This plate closes the top of a quadcopter's arm joint and is the deck for its electronics. Positions are in mm from the craft's centre, x right and y aft.

- Four arms, 5 thick, lie under it. M3 screws come up through them at (±27.5, ±30) and (±15.25, ±15.25), and must find a thread here.
- A circuit board covers the inner four screws, 3.8 above the deck, with bare joints at 25 V. No spanner gets in.
- Each outer screw pulls down with up to 70 N when its motor is at full thrust.
- Two tapped M3 posts, 5 across, stand at (±17, 28), screwed from below.
- A capacitor 10 across lies along y on the centre line. A tie 2.5 wide and 1 thick holds it at y = 31.5.
- Outdoor use with crashes; 1,500 a year.

Bare joints so close above call for an insulator, so I rout the plate from 3 mm phenolic laminate.

Threads cut in laminate wear each time a screw is driven, and no spanner reaches the inner screws. The eight screw holes are therefore 4.2 mm, for steel press nuts whose flanges sit on top. The screws pull the flanges onto the plate: 70 N on a 6.3 mm flange round a 4.2 mm hole is 4 MPa.

The outline reaches out in four lobes over the arm screws and draws in between them, where nothing needs support. The posts get plain 3.2 mm holes. Two slots, 2.6 x 5 mm at x = ±5.9, let the tie pass straight down beside the capacitor. A diamond window opens the middle. Only the upper outer edge is chamfered, so all cutting is done from one side.

The model, in FreeCAD:

```python
"""Middle plate."""

import math
import FreeCAD as App
import Part
from FreeCAD import Vector

MOTOR_X, MOTOR_Y = 89, 69.5
STACK = 30.5 / 2  # flight stack, 30.5 x 30.5 M3
ARM_ANGLE = math.degrees(math.atan2(MOTOR_Y - STACK, MOTOR_X - STACK))  # each arm points at its stack screw
MIDDLE_T = 3
M3_HOLE = 3.2
PRESS_NUT_HOLE = 4.2
CORNER_R = 1.5
EDGE = 0.5
MIDDLE_POST = (17, 28)
ARM_SCREW = (-73, 4.6)
WAIST_X = 24.5
MIDDLE_LOBE = [(-67, 8.8), (-73, -7.8)]
MIDDLE_FRONT, MIDDLE_REAR = [(8, -27, 4), (14, -31.5, 3), (22, -31.5, 2)], [(22, 33, 3), (12, 33, 2), (9.5, 36, 2)]
MIDDLE_WINDOW = [(0, -10), (9, 0), (0, 10), (-9, 0)]
TIE_X, TIE_Y, TIE_SLOT = 5.9, 31.5, (2.6, 4)


def shape(points, radius):
    """A face through corners (a, b) or (a, b, radius), rounded by radius where they name none."""
    corners, turns = [Vector(p[0], p[1], 0) for p in points], []
    for k, (p, here) in enumerate(zip(points, corners)):
        r = p[2] if len(p) > 2 else radius
        back, ahead = (corners[k - 1] - here).normalize(), (corners[(k + 1) % len(corners)] - here).normalize()
        half = back.getAngle(ahead) / 2
        run = r / math.tan(half)
        turns.append((here + back * run, here + (back + ahead).normalize() * (r / math.sin(half) - r), here + ahead * run))
    edges = []
    for turn, following in zip(turns, turns[1:] + turns[:1]):
        edges.append(Part.Arc(*turn).toShape())
        edges.append(Part.LineSegment(turn[-1], following[0]).toShape())
    return Part.Face(Part.Wire(edges))


def across_x(half):
    return half + [(-p[0], *p[1:]) for p in half[::-1] if p[0]]


def pair(x, y):
    return [(-x, y), (x, y)]


def square(x, y, middle=0):
    return pair(x, middle - y) + pair(x, middle + y)


def on_arm(u, v):
    """Where a point of the rear right arm lies in the plan."""
    p = App.Rotation(Vector(0, 0, 1), ARM_ANGLE).multVec(Vector(u, v, 0))
    return (MOTOR_X + p.x, MOTOR_Y + p.y)


def forward(points):
    return [(p[0], -p[1], *p[2:]) for p in points]


def slot(x, y, length, width):
    """A slot face along y, length overall."""
    r, h = width / 2, (length - width) / 2
    a, b = Vector(x + r, y - h, 0), Vector(x + r, y + h, 0)
    c, d = Vector(x - r, y + h, 0), Vector(x - r, y - h, 0)
    return Part.Face(Part.Wire([
        Part.LineSegment(a, b).toShape(),
        Part.Arc(b, Vector(x, y + h + r, 0), c).toShape(),
        Part.LineSegment(c, d).toShape(),
        Part.Arc(d, Vector(x, y - h - r, 0), a).toShape(),
    ]))


ARM_HOLES, STACK_HOLES = square(*on_arm(*ARM_SCREW)), square(STACK, STACK)

lobe = [on_arm(*p) for p in MIDDLE_LOBE]
up = Vector(0, 0, MIDDLE_T)
outline = across_x(MIDDLE_FRONT + forward(lobe) + [(WAIST_X - 0.5, 0, 10)] + lobe[::-1] + MIDDLE_REAR)
plate = shape(outline, CORNER_R).extrude(up)
plate = plate.makeChamfer(EDGE, [e for e in plate.Edges if e.CenterOfMass.z > MIDDLE_T - 0.01])

cuts = [shape(MIDDLE_WINDOW, 2).extrude(up)]
cuts += [Part.makeCylinder(PRESS_NUT_HOLE / 2, MIDDLE_T, Vector(x, y, 0)) for x, y in ARM_HOLES + STACK_HOLES]
cuts += [Part.makeCylinder(M3_HOLE / 2, MIDDLE_T, Vector(x, y, 0)) for x, y in pair(*MIDDLE_POST)]
cuts += [slot(x, y, TIE_SLOT[1] + 1, TIE_SLOT[0]).extrude(up) for x, y in pair(TIE_X, TIE_Y)]

result = plate.cut(cuts)
Part.show(result)
```
